Between a shoulder reducer and its servo motor a ring is needed that centres one on the other and closes the grease room. z = 0 is the reducer's face, z toward the motor, mm.

- Reducer: recess Ø270, 5 deep; inside it turns the carrier, Ø230, which reaches up to z -1; outside Ø325; sixteen M12 screws on Ø304, first at 11.25°, pass through ring and reducer into the robot's frame. Each pulls 40 kN.
- Motor: face at z 45, spigot Ø114.3 × 4, four M12 screws on Ø200 at 45°; 28 kg, 71 N m peak. Its gear, up to Ø56, passes through the middle.
- All of it sits in a bore of Ø342 whose mouth is at z 45; the sixteen screw heads must not stand out of it.
- Grease is pumped in low on the motor side, and air must escape at the top.
- Quantity: 400 a year.

Two round fits on one axis make this a turned part. The screws choose the material: an M12 head on a Ø13.5 hole bears on about 111 mm², so 40 kN presses with 360 MPa. C45 steel takes that, where a cast aluminium ring would creep.

A Ø269.9 spigot, 4 mm long, enters the reducer, and a Ø114.33 bore takes the motor. The outer flange is Ø325 and 32 mm thick. It stops 13 mm short of the motor's face, so the 12 mm heads end 1 mm below the mouth of the bore. The raised Ø266 middle carries the motor's four M12 threads, 26 mm deep.

Two M10 × 1 ports on a 110 mm radius, one low and one at the top, lead through the ring into a shallow Ø240 recess that opens to the reducer. The recess, 8 mm deep from the spigot's end, also clears the turning carrier by 5 mm at its rim and 5 mm at its end.

The model, in FreeCAD:

```python
"""Motor adapter. The reducer's face, the brief's z = 0, lies at z = 280 here, and the motor's face at z = 325."""

import math
import FreeCAD as App
import Part
from FreeCAD import Vector


def polar(length, angle):
    return length * math.cos(math.radians(angle)), length * math.sin(math.radians(angle))


def ring(d, count, start=0):
    return [polar(d / 2, start + 360 * k / count) for k in range(count)]


def revolved(corners):
    """Turns a closed (radius, z) profile around the z axis."""
    points = [Vector(r, 0, z) for r, z in corners]
    face = Part.Face(Part.makePolygon(points + points[:1]))
    return face.revolve(Vector(0, 0, 0), Vector(0, 0, 1), 360)


LEAD_IN = 0.8
CRANK_CASE_SCREWS = ring(304, 16, 11.25)
CRANK_FEED = polar(110, 250)
CRANK_VENT = polar(110, 90)  # lets the air out of the motor's side at the first filling
MOTOR_SCREWS = ring(200, 4, 45)

BOTTOM = 276
REDUCER_FACE = 280
RECESS = 284
FLANGE_TOP = 312
MOTOR_FACE = 325


def pilot(d, depth, pitch):
    """Diameter and depth of the drill that goes before a tap."""
    return round(d - pitch + 0.01, 1), depth + 3 * pitch


def drill(spot, level, d, depth):
    x, y = spot
    return Part.makeCylinder(d / 2, depth, Vector(x, y, level - depth))


def tap(spot, level, d, depth, pitch):
    x, y = spot
    pilot_d, pilot_depth = pilot(d, depth, pitch)
    tool = revolved([
        (0, -pilot_depth - 0.3 * pilot_d),
        (pilot_d / 2, -pilot_depth),
        (pilot_d / 2, -depth),
        (d / 2, -depth),
        (d / 2, 0),
        (0, 0),
    ])
    return tool.translated(Vector(x, y, level))


# The (radius, z) corners, up the outside and down the inside, with the outer corners broken
spigot = 269.9 / 2
flange = 325 / 2
body = 266 / 2
recess = 240 / 2
bore = 114.33 / 2

piece = revolved([
    (spigot - LEAD_IN, BOTTOM),
    (spigot, BOTTOM + LEAD_IN),
    (spigot, REDUCER_FACE),
    (flange - LEAD_IN, REDUCER_FACE),
    (flange, REDUCER_FACE + LEAD_IN),
    (flange, FLANGE_TOP - LEAD_IN),
    (flange - LEAD_IN, FLANGE_TOP),
    (body, FLANGE_TOP),
    (body, MOTOR_FACE - LEAD_IN),
    (body - LEAD_IN, MOTOR_FACE),
    (bore + LEAD_IN, MOTOR_FACE),
    (bore, MOTOR_FACE - LEAD_IN),
    (bore, RECESS + LEAD_IN),
    (bore + LEAD_IN, RECESS),
    (recess, RECESS),
    (recess, BOTTOM + LEAD_IN),
    (recess + LEAD_IN, BOTTOM),
])

ADAPTER_GREASE = [CRANK_FEED, CRANK_VENT]
holes = [drill(spot, FLANGE_TOP, 13.5, 32) for spot in CRANK_CASE_SCREWS]
holes += [tap(spot, MOTOR_FACE, 12, 26, 1.75) for spot in MOTOR_SCREWS]
holes += [tap(spot, MOTOR_FACE, 10, 10, 1) for spot in ADAPTER_GREASE]
holes += [drill(spot, MOTOR_FACE, 8, 41) for spot in ADAPTER_GREASE]

for hole in holes:
    piece = piece.cut(hole)

result = piece
Part.show(result)
```
